The frame of our 1:10 radio-controlled truck has two long rails made up of sections. Please design the middle section, one shape for both sides. It continues neighbours 12 mm wide and 16 mm high, flush, over a length of 133 mm.

Measured from its rear end and underside:
- splice plates on the outer face: M3 screws at 15, 30, 100 and 114 mm, 4.5 mm up;
- a cross member on the inner face: M3 screws pass through the rail at 70.5 mm, 4.5 and 11.5 mm up;
- a tray on top: an M3 screw at 18 mm, reaching 7 mm down;
- pads on top: M3 screws from below pass through at 64, 82 and 107 mm, on the centreline. Their heads may stand out 1 mm.

The rail bends under 1.2 N m at rest and three times that on bumps. It meets dust and damp grass. We need 60 a year.

Neighbours fix the outline, so the work is in the holes and the way it is built. At 60 a year, PETG on a filament printer makes all of them in one go, with no drilling in two directions.

The bar is printed upside down. Its layers then run lengthwise, along the bending stress, and the recesses for the pad screws' heads open upward and need no bridging. These recesses are 6.2 mm wide and 2 mm deep, so a 3 mm head stands out by 1 mm.

Screws that hold in the rail get 2.5 mm holes, in which they form their thread; those that pass through get 3.4 mm. The tray's hole is 8.5 mm deep and ends above the level of the splice screws.

The weakest section lies at a pad screw, with about 319 mm³ left: 3.6 N m gives 11 MPa, which solid PETG bears well along its layers.

The part in CadQuery (millimetres):

```python
"""Middle rail. Only x and z are the truck's, so that it fits both sides: X points forward and Z up.

Its rear end lies at x = -38, its underside at z = 110 and its middle at y = 0.
"""

import cadquery as cq

PILOT, CLEAR, HEAD_ROOM = 2.5, 3.4, 6.2  # holes for M3: thread, clearance, head
RAIL_IN, RAIL_OUT, RAIL_LOW, RAIL_TOP = 40, 52, 110, 126
RAIL_W = RAIL_OUT - RAIL_IN
BOLT_Z, HIGH_BOLT_Z = 114.5, 121.5
RAIL_JOINTS = (-38, 95)
SPLICES = {"Middle": (-23, -8), "Front": (62, 76)}
PAD_BOLTS = (26, 44, 69)
MID_MEMBER = (25, 40)
TRAY_BOLTS = (-20,)

MEMBER_SPOTS = [(sum(MID_MEMBER) / 2, z) for z in (BOLT_Z, HIGH_BOLT_Z)]
RAIL_THREADS = [x for bolts in SPLICES.values() for x in bolts]
PAD_HEAD_Z = RAIL_LOW + 2

side = cq.Workplane("XZ", origin=(0, -RAIL_W / 2, 0))
top = cq.Workplane("XY", origin=(0, 0, RAIL_TOP))
underside = cq.Workplane("YX", origin=(0, 0, RAIL_LOW))  # local y runs along X

result = (
    cq.Workplane("XY", origin=(RAIL_JOINTS[0], 0, RAIL_LOW))
    .box(RAIL_JOINTS[1] - RAIL_JOINTS[0], RAIL_W, RAIL_TOP - RAIL_LOW, centered=(False, True, False))
    .copyWorkplane(side)
    .pushPoints([(x, BOLT_Z) for x in RAIL_THREADS])
    .hole(PILOT)
    .copyWorkplane(side)
    .pushPoints(MEMBER_SPOTS)
    .hole(CLEAR)
    .copyWorkplane(top)
    .pushPoints([(x, 0) for x in TRAY_BOLTS])
    .hole(PILOT, 8.5)
    .copyWorkplane(underside)
    .pushPoints([(0, x) for x in PAD_BOLTS])
    .cboreHole(CLEAR, HEAD_ROOM, PAD_HEAD_Z - RAIL_LOW)
)
```
